Teeth of the middle size for the upper jaw of a walk-up dinosaur figure. Visitors will grab them.

- Each shows about 45 mm below the gum and curves slightly backward.
- They stand as close as 32 mm apart, centred 14 mm inside the lip's edge.
- Behind the 7 mm soft gum is foam, which can take a hole up to 50 mm deep from the gum's face. The holes are moulded to suit the tooth. The gum's face slopes along the jaw, 9 to 18° out of square with them.
- The tooth must stay in for the figure's life, with foam as its only support.
- Load: 70 N sideways at the tip, from the jaw or a hand.
- No sharp point. Cream colour.
- 14 in each figure, 420 a year, alongside two other sizes.

Foam is weak, so the root matters more than the tooth. It is a round peg 10 mm in diameter and 48 mm long: 7 mm through the gum and 41 mm glued in the foam. The pressure on the foam from a sideways pull falls with about the square of that length, so the root uses nearly all the depth there is. How well the foam holds is to be tested.

The soft gum hardly supports the root, so the lever of the 70 N pull reaches to the foam: 45 + 7 = 52 mm. There it bends the root with 70 × 52 / 98 = 37 MPa, below the roughly 45 MPa that PA12 stands.

The crown is 20 mm wide at its base, which leaves 12 mm to the next tooth, and forms a shoulder on the gum. As the gum slopes, one edge of the shoulder sinks up to 3 mm into it and the opposite edge stands as far off; flexible glue must fill that gap. The crown curls through 20° and ends 2.8 mm wide instead of in a point. For 420 a year of one size among several, printing in nylon powder saves a mould for each. A 0.8 mm chamfer leads the root in.

The part in CadQuery (millimetres):

```python
"""Middle tooth, drawn tip up: z = 0 is the gum's face, and the crown curls toward -x, the back of the mouth."""

import math
import cadquery as cq

HORN_TAPER, HORN_CHAMFER = ((0, 1), (0.25, 0.95), (0.5, 0.78), (0.75, 0.5), (1, 0.14)), 0.8  # shares of its length and of its girth
MIDDLE_TOOTH = (20, 45, 20, 10, 48)
d, length, curl, root_d, root = MIDDLE_TOOTH  # a tooth or claw: it curls through so many degrees

bend = length / math.radians(curl)
sections = [
    cq.Wire.makeCircle(girth * d / 2, cq.Vector(0, 0, 0), cq.Vector(0, 0, 1)).rotate(
        cq.Vector(-bend, 0, 0), cq.Vector(-bend, 1, 0), -along * curl
    )
    for along, girth in HORN_TAPER
]
crown = cq.Workplane(obj=cq.Solid.makeLoft(sections))
peg = cq.Workplane("XY").circle(root_d / 2).extrude(-root).faces("<Z").edges().chamfer(HORN_CHAMFER)

result = crown.union(peg)
```
